- Drives the two jaws of a small gripper, one toothed rack on each side.
- Datum: the motor's mounting face, on its shaft's axis; heights run along the shaft.
- Shaft: 6 mm, with a 0.5 mm deep flat from height 4 to its end at 18 mm.
- Racks: module 1, 20° pressure angle, pitch lines 9 mm from the axis, between heights 12.3 and 19.7 mm.
- Housing: a 22.5 mm bore from height 3 to a lid at 20 mm. Two screw heads, 3.8 mm across on a 17 mm circle, stand up to height 5 mm.
- A key can enter from the side at height 8.5 mm.
- Torque 0.7 N m, shared by both racks; the pinion turns 38° either way, all day.
- 20 a year.

A pitch radius of 9 mm at module 1 means 18 teeth, 20 mm over the tips, which clears the 22.5 mm bore. I turn the blank from C45, hob the teeth and blacken it.

Each rack takes 0.7 / 0.009 / 2 = 39 N. On a 7 mm wide tooth, with a form factor of 0.31, that bends the root with about 18 MPa. The teeth run from 12.5 to 19.5 mm, inside the racks' height. They are thinned by 0.04 mm a flank for running play.

Below them a 14 mm hub reaches down to 5.5 mm, half a millimetre above the screw heads, which it overlaps. It has an M3 set screw at 8.5 mm, in line with the key's way in and above the start of the shaft's flat. The 6 mm bore goes right through. The screw presses on the flat with about 1 kN; at a friction of 0.15 on both sides of the shaft that holds 0.15 x 1000 x (0.0025 + 0.003) = 0.8 N m, too little to spare over 0.7 N m that reverses all day. So the pinion is bedded on the shaft in retaining compound as well, which has to carry only a little over 1 MPa.

CAD program (build123d, mm):

```python
"""Pinion. The motor's mounting face lies at z = 262, and the shaft points up."""

import math
from build123d import *

GRIP_FACE = 282
MODULE = 1
PINION_TEETH = 18
RACK_THICK = 8
X = Vector(1, 0, 0)
Z = Vector(0, 0, 1)
CUT, SIDES = Mode.SUBTRACT, (-1, 1)


def polar(r, angle, about=(0, 0)):
    return (about[0] + r * math.cos(math.radians(angle)), about[1] + r * math.sin(math.radians(angle)))


def rods(d, points, way, length, mode=Mode.ADD):
    add([Solid.make_cylinder(d / 2, length, Plane(p, z_dir=way)) for p in points], mode=mode)


def drill(d, points, way, depth):
    rods(d, points, way, depth, CUT)


RACK_FLOOR = GRIP_FACE - RACK_THICK
PITCH_RADIUS = MODULE * PINION_TEETH / 2
PINION_FOOT = RACK_FLOOR - 6.5

base, tip, root = PITCH_RADIUS * math.cos(math.radians(20)), PITCH_RADIUS + MODULE, PITCH_RADIUS - 1.25 * MODULE
involute = lambda r: math.degrees(math.sqrt(r * r - base * base) / base - math.acos(base / r))
half = lambda r: 90 / PINION_TEETH - math.degrees(0.04 / PITCH_RADIUS) + involute(PITCH_RADIUS) - involute(r)
radii = [base + (tip - base) * k / 4 for k in range(5)]
with BuildPart() as p:
    with BuildSketch(Plane.XY.offset(RACK_FLOOR + 0.5)):
        with BuildLine():
            for a in [360 * k / PINION_TEETH for k in range(PINION_TEETH)]:
                for s in SIDES:
                    Line(polar(root, a + s * half(base)), polar(base, a + s * half(base)))
                    Spline([polar(r, a + s * half(r)) for r in radii])
                RadiusArc(polar(tip, a - half(tip)), polar(tip, a + half(tip)), -tip)
                RadiusArc(polar(root, a + half(base)), polar(root, a + 360 / PINION_TEETH - half(base)), -root)
        make_face()
    extrude(amount=RACK_THICK - 1)
    rods(14, [(0, 0, PINION_FOOT)], Z, 7)
    drill(6, [(0, 0, PINION_FOOT)], Z, 15)
    drill(3, [(0, 0, PINION_FOOT + 3)], X, 8)

result = p.part
```
